The housing carries a truck's drive wheel, gears and motor, and hangs from a steering ring. Datum: the wheel's axle and mid-plane; v is up, w is along the axle.

- Shafts at v = 0 (wheel), 97 (countershaft) and 183 (motor).
- Axle: bearing 62 x 16 from w = 30, seal 52 x 7 from 21. Countershaft: bearing 40 x 12 from 45, behind a 0.5 shim.
- Motor: face at w = 37, pilot 70, four M8 on a 115 circle.
- Gears: 169 diameter at w = 80 to 104 on the axle; 142 at 59 to 77 on the countershaft.
- A lid with the far bearings closes it at w = 106.
- Ring: face at v = 249, six M10 at radius 92 about the wheel's vertical axis, 21° apart; two 8 mm dowels at w = 56, 45 either side.
- Tyre: 250 x 75. Floor gap: at least 28, as under the truck's bumper.
- 6 kN up at the wheel, 2.3 kN braking. Oil-filled. 200 a year.

Three bores, a flat top and a closed oil room in one stiff piece suit an iron sand casting at 200 a year. One core forms the gear room and is held at the open rim; its 2° of draft lets it leave the core box.

The side walls are 13 thick at the rim, which gives room for ten M6 lid screws and still clears the large gear by more than 2 mm. The back wall is 14 thick and passes 3.5 beside the tyre. From it an 86 mm nose reaches into the wheel, so the main bearing sits centred only 38 from the wheel's load.

A full 101 mm radius below the axle would leave 24 mm to the floor. The underside is therefore flat at 95, which leaves 30 and a wall of 7. The motor gets a raised pad, so only that face is milled on the back.

Rim, top, bearing bores and the motor's pilot, which is bored through from the rim, are machined in one set-up, because gear mesh and wheel alignment depend on them together.

CAD program (build123d, mm):

```python
"""Gear case. The origin is the brief's datum; y is its v (up), z its w (along the axle), and x lies across."""

import math
from build123d import *

SIDES = (-1, 1)
MODULE = 2
MOTOR_TEETH, FIRST_TEETH, COUNTER_TEETH, FINAL_TEETH = 17, 69, 14, 83
COUNTER_V = MODULE * (COUNTER_TEETH + FINAL_TEETH) / 2
MOTOR_V = COUNTER_V + MODULE * (MOTOR_TEETH + FIRST_TEETH) / 2
CASE_R, CASE_TOP, CASE_TOP_U, CASE_WALL, CASE_ROOM_TOP = 101, 249, 95, 13, 222
CASE_SOLE = 95  # 30 above the floor, 2 more than the bumper: what passes under the bumper passes under the case
CASE_NOSE, CASE_PAD, CASE_BACK, CASE_FLOOR, CASE_RIM = 21, 37, 41, 55, 106
NOSE_D, PAD_W, CAST_DRAFT = 86, 108, 2
SHIM_T = 0.5
LID_SCREWS = [(s * u, v) for u, v in ((47, -82), (94.5, 0), (92, 100), (88, 205), (32, 235)) for s in SIDES]
LID_DOWELS, LID_DOWEL = [(93, 50), (-91, 150)], 6
NJ206 = (30, 62, 16)
B6203 = (17, 40, 12)
SEAL_OD = 52
MAIN_W = 30
COUNTER_W = 45
MOTOR_PCD = 115
MOTOR_PILOT = 70
TIGHT = 0.01
CASE_BOLT_R, CASE_BOLT_STEP, CASE_BOLT_COUNT, CASE_BOLT_DEEP = 92, 21, 6, 20
CASE_DOWELS, CASE_DOWEL, CASE_DOWEL_L = [(-56, s * 45) for s in SIDES], 8, 24  # they set the wheel square to the ring
UP = (Align.CENTER, Align.CENTER, Align.MIN)
DOWN = (Align.CENTER, Align.CENTER, Align.MAX)


def sin(degrees):
    return math.sin(math.radians(degrees))


def cos(degrees):
    return math.cos(math.radians(degrees))


def tan(degrees):
    return math.tan(math.radians(degrees))


def polar(radius, degrees, centre=(0, 0)):
    return centre[0] + radius * cos(degrees), centre[1] + radius * sin(degrees)


def turned(profile):
    """A body of revolution about z from its (diameter, z) corners."""
    with BuildPart() as body:
        with BuildSketch(Plane.XZ):
            Polygon(*[(d / 2, z) for d, z in profile], align=None)
        revolve(axis=Axis.Z)
    return body.part


def rounded_hull(circles):
    """The outline drawn tight round (centre, radius) circles that are listed anticlockwise."""
    normals = []
    for (p, r), (q, s) in zip(circles, circles[1:] + circles[:1]):
        normals.append(math.degrees(math.atan2(q[1] - p[1], q[0] - p[0]) - math.acos((r - s) / math.dist(p, q))))
    with BuildSketch() as hull:
        with BuildLine():
            for k, (centre, r) in enumerate(circles):
                arc = CenterArc(centre, r, normals[k - 1], (normals[k] - normals[k - 1]) % 360)
                following, radius = circles[(k + 1) % len(circles)]
                Line(arc @ 1, polar(radius, normals[k], following))
        make_face()
    return hull.sketch


CASE_BOLTS = [polar(CASE_BOLT_R, 180 + CASE_BOLT_STEP * (k - (CASE_BOLT_COUNT - 1) / 2)) for k in range(CASE_BOLT_COUNT)]


def solid(profile):
    return turned([(0, profile[0][1]), *profile, (0, profile[-1][1])])


MOTOR_HOLES = [polar(MOTOR_PCD / 2, 45 + 90 * k, (0, MOTOR_V)) for k in range(4)]
CASE_TOP_HOLES, CASE_DOWEL_HOLES = ([(-y, CASE_TOP, -x) for x, y in points] for points in (CASE_BOLTS, CASE_DOWELS))


def case_outline(top):
    with BuildSketch() as outline:
        add(rounded_hull([((0, 0), CASE_R), *(((s * (CASE_TOP_U - 10), top - 10), 10) for s in (1, -1))]))
        with Locations((0, -CASE_SOLE)):
            Rectangle(2 * CASE_R, CASE_R, align=(Align.CENTER, Align.MAX), mode=Mode.SUBTRACT)
        fillet(outline.vertices().group_by(Axis.Y)[0], 30)
    return outline.sketch


def case_core(seat):
    """The gears' room, and the core's print that stands so far beyond the rim."""
    room = [((0, 0), CASE_R - CASE_WALL), *(((s * (CASE_TOP_U - CASE_WALL - 30), CASE_ROOM_TOP - 30), 30) for s in (1, -1))]
    with BuildPart() as core:
        with BuildSketch(Plane.XY.offset(CASE_RIM)):
            add(rounded_hull(room))
        extrude(amount=CASE_RIM - CASE_FLOOR, dir=(0, 0, -1), taper=CAST_DRAFT)
        fillet(core.faces().sort_by(Axis.Z)[0].edges(), 3)
        extrude(core.faces().sort_by(Axis.Z)[-1], seat, taper=3)
    return core.part


def case_blank(stock):
    """The gear case without its room, with stock on its rim, top and motor pad."""
    lean = stock * tan(CAST_DRAFT)
    with BuildPart() as case:
        with BuildSketch(Plane.XY.offset(CASE_RIM + stock)):
            add(case_outline(CASE_TOP + 4))
            if stock:
                offset(amount=lean)
        extrude(amount=CASE_RIM + stock - CASE_BACK, dir=(0, 0, -1), taper=CAST_DRAFT)
        fillet(case.faces().sort_by(Axis.Z)[0].edges(), 4)
        with Locations((0, 0, CASE_BACK)):
            Cone(NOSE_D / 2 - (CASE_BACK - CASE_NOSE) * tan(3), NOSE_D / 2, CASE_BACK - CASE_NOSE, align=DOWN)
        fillet([e for e in case.edges().filter_by(GeomType.CIRCLE) if abs(e.radius - NOSE_D / 2) < 0.01], 3)
        with BuildSketch(Plane.XY.offset(CASE_BACK)):
            with Locations((0, MOTOR_V)):
                RectangleRounded(PAD_W, PAD_W, 12)
        extrude(amount=CASE_BACK - CASE_PAD + stock, dir=(0, 0, -1), taper=20)
        back = [f for f in case.faces().filter_by(Plane.XY) if abs(f.center().Z - CASE_BACK) < 0.01][0]
        fillet(back.inner_wires().sort_by(Axis.Y)[-1].edges(), 3)
    return case.part


CASE_BORES = [(0, NJ206[1] - 2 * TIGHT, MAIN_W), (0, SEAL_OD, CASE_NOSE), (COUNTER_V, B6203[1], COUNTER_W - SHIM_T), (COUNTER_V, 30, COUNTER_W - 1), (MOTOR_V, MOTOR_PILOT, CASE_PAD)]
CASE_MOUTHS = [(0, NJ206[1], CASE_FLOOR), (COUNTER_V, B6203[1], CASE_FLOOR), (0, SEAL_OD, CASE_NOSE), (MOTOR_V, MOTOR_PILOT, CASE_PAD)]


def lead_in(d):
    """What a chamfer of 0.5 takes from the mouth of a bore, from either side."""
    return solid([(d - 1, -1), (d + 1, 0), (d - 1, 1)])


with BuildPart() as case:
    add(case_blank(0))
    add(case_core(1), mode=Mode.SUBTRACT)
    split(bisect_by=Plane.XZ.offset(-CASE_TOP), keep=Keep.TOP)
    for v, d, floor in CASE_BORES:
        with Locations((0, v, floor)):
            Cylinder(d / 2, CASE_FLOOR - floor, align=UP, mode=Mode.SUBTRACT)
    for v, d, z in CASE_MOUTHS:
        with Locations((0, v, z)):
            add(lead_in(d), mode=Mode.SUBTRACT)
    with Locations(*[(*p, CASE_RIM) for p in LID_SCREWS]):
        Hole(3, 13)
    with Locations(*[(*p, CASE_RIM) for p in LID_DOWELS]):
        Hole((LID_DOWEL - TIGHT) / 2, 12)
    with Locations(*[Location((*p, CASE_PAD), (180, 0, 0)) for p in MOTOR_HOLES]):
        Hole(4, 12)
    with Locations(*[Location(p, (-90, 0, 0)) for p in CASE_TOP_HOLES]):
        Hole(5, CASE_BOLT_DEEP)
    with Locations(*[Location(p, (-90, 0, 0)) for p in CASE_DOWEL_HOLES]):
        Hole(CASE_DOWEL / 2 - TIGHT, CASE_DOWEL_L / 2 + 2)

result = case.part
```
